A drawn metal collar closes a soap pump onto a bottle but has no thread of its own; this part gives it one. From the collar's open end as zero, its plain inside is 31.08 mm across up to a shoulder at 14.04, with a 1.34 mm corner radius. The bottle's thread measures 27.1 to 27.6 mm over its crest and 24.7 to 25.2 mm at its root, with a pitch of 4.23 mm, one turn, and the rim at 9.3. The part must press down on the pump's 25 mm flange at 11.84, and let a 17.7 mm tube pass up through it and turn. It carries 1 N m from collar to thread without slipping, in wet soap. At 300,000 a year, the cost of tool and cycle counts.

The thread is the costly feature, since an unscrewing core makes a mould slow and dear. This PP moulding avoids it. Four windows, each 60° wide, let blades of the tool reach the thread's upper flank from above. Between them the crest is eased from 25.9 to 26.9 mm, so it strips off a plain core with about 5.3% of stretch, as draft widens the core to 28.3 mm there. The price is a full-depth thread over only about half of the turn.

Outside, 24 ribs carry the torque. They are 0.45 mm oversize at the mouth and 0.22 mm at their upper ends, which are pointed to lead in. The press fit closes the thread by an estimated 0.4 mm, so it is moulded wide, with a 28.1 mm root.

The top is 2.2 mm thick, which fills the room between flange and shoulder. Its 18.1 mm hole clears the tube by 0.2 mm a side.

CAD program (CadQuery, mm):

```python
"""Thread liner."""

from math import radians, tan
import cadquery as cq

SHEET = 0.46  # the drawn collar
WALL, ROOT_R = 1.2, 0.4  # length of the ribs' points, and radius of the inside corner under the top
DRAFT = 0.6  # degrees, on moulded walls
COLLAR_D = 32
COLLAR_H = 14.5
SHOULDER_R = 1.8
COLLAR_HOLE = 18.1
THREAD_T, THREAD_E, PITCH, FLANK_ANGLE, CREST = 28.1, 25.9, 4.23, 30, 1
THREAD_Z, RUN_IN_R, LINER_TOP = 1.4, 6, 2.2
WINDOWS, WINDOW_ANGLE, WINDOW_LAP = 4, 60, 0.15  # the mould has no unscrewing core, and reaches the thread through the top
EASED_D, EASED_FLATS = 26.9, 23.5  # between the windows the crest is eased to what strips off the core
CRUSH_RIBS, CRUSH, CRUSH_R, CRUSH_H = 24, 0.45, 0.6, 0.3  # ribs that grip the collar and carry the closing torque: oversize on the diameter at the mouth, radius, height
LINER_D, LINER_H = COLLAR_D - 2 * SHEET + CRUSH - 2 * CRUSH_H, COLLAR_H - SHEET


def drafted(d, length, draft=DRAFT):
    """The diameter that d reaches over a length of draft; a negative length narrows it."""
    return d + 2 * tan(radians(draft)) * length


def turned(*rows):
    """Sketches a half section through (diameter, height) rows and revolves it about z."""
    points = [(0, rows[0][1]), *[(d / 2, z) for d, z in rows], (0, rows[-1][1])]
    return cq.Workplane("XZ").polyline(points).close().revolve(360, (0, 0, 0), (0, 1, 0))


def taper(d, start, end, way=-1):
    """Rows of a drafted round that is d across at its start, and narrows (or, with way 1, widens) to its end."""
    return (d, start), (drafted(d, way * abs(end - start)), end)


def windows():
    """The room from the middle of the thread up through the liner's top."""
    inner, outer, rooms = THREAD_E / 2 - WINDOW_LAP, THREAD_T / 2 + WINDOW_LAP, []
    for k in range(WINDOWS):
        share = (k + 0.5) / WINDOWS
        floor = THREAD_Z + PITCH * share
        lean = (LINER_H - floor) * tan(radians(2 * DRAFT))
        room = (
            cq.Workplane("XZ")
            .polyline([(inner, floor), (outer, floor), (outer + lean, LINER_H), (inner - lean, LINER_H)])
            .close()
            .revolve(WINDOW_ANGLE, (0, 0, 0), (0, 1, 0))
            .rotate((0, 0, 0), (0, 0, 1), 360 * share - WINDOW_ANGLE / 2)
        )
        rooms.append(room)
    return rooms


crest, root, rib_top = THREAD_E / 2, THREAD_T / 2 + 2 * WINDOW_LAP, LINER_H - SHOULDER_R
flank = CREST / 2 + (root - crest) * tan(radians(FLANK_ANGLE))

# eased between the windows
eased = (
    cq.Workplane("XY", origin=(0, 0, -flank))
    .circle(EASED_D / 2)
    .extrude(2 * PITCH, taper=DRAFT)
    .intersect(
        cq.Workplane("XY", origin=(0, 0, -flank))
        .rect(EASED_FLATS, EASED_FLATS)
        .extrude(2 * PITCH, taper=DRAFT)
        .rotate((0, 0, 0), (0, 0, 1), 45)
    )
)
# both ends run out into the wall
run_in = (
    cq.Workplane("XY")
    .center(root - WINDOW_LAP / 2 - RUN_IN_R, 0)
    .circle(RUN_IN_R)
    .extrude(LINER_H / 2, both=True)
)
thread = (
    cq.Workplane("XZ")
    .polyline([(crest, -CREST / 2), (root, -flank), (root, flank), (crest, CREST / 2)])
    .close()
    .sweep(cq.Wire.makeHelix(PITCH, PITCH, THREAD_T / 2), isFrenet=True)
    .cut(eased)
    .cut(run_in)
)

# its pointed end leads it into the collar
rib = turned(*taper(2 * CRUSH_R, 0, rib_top - WALL), (CRUSH_R / 2, rib_top))
ribs = (
    cq.Workplane("XY")
    .polarArray(LINER_D / 2 + CRUSH_H - CRUSH_R, 0, 360, CRUSH_RIBS)
    .eachpoint(lambda loc: rib.val().moved(loc), True)
)

cavity = turned(*taper(THREAD_T, LINER_H - LINER_TOP, 0, 1)).faces(">Z").edges().fillet(ROOT_R)
liner = (
    turned(*taper(LINER_D, 0, LINER_H))
    .faces(">Z")
    .edges()
    .fillet(SHOULDER_R - SHEET)
    .cut(cavity)
    .cut(cq.Workplane("XY").circle(COLLAR_HOLE / 2).extrude(LINER_H))
)
for room in windows():
    liner = liner.cut(room)
liner = liner.union(ribs).union(thread.translate((0, 0, THREAD_Z)))

result = liner
```
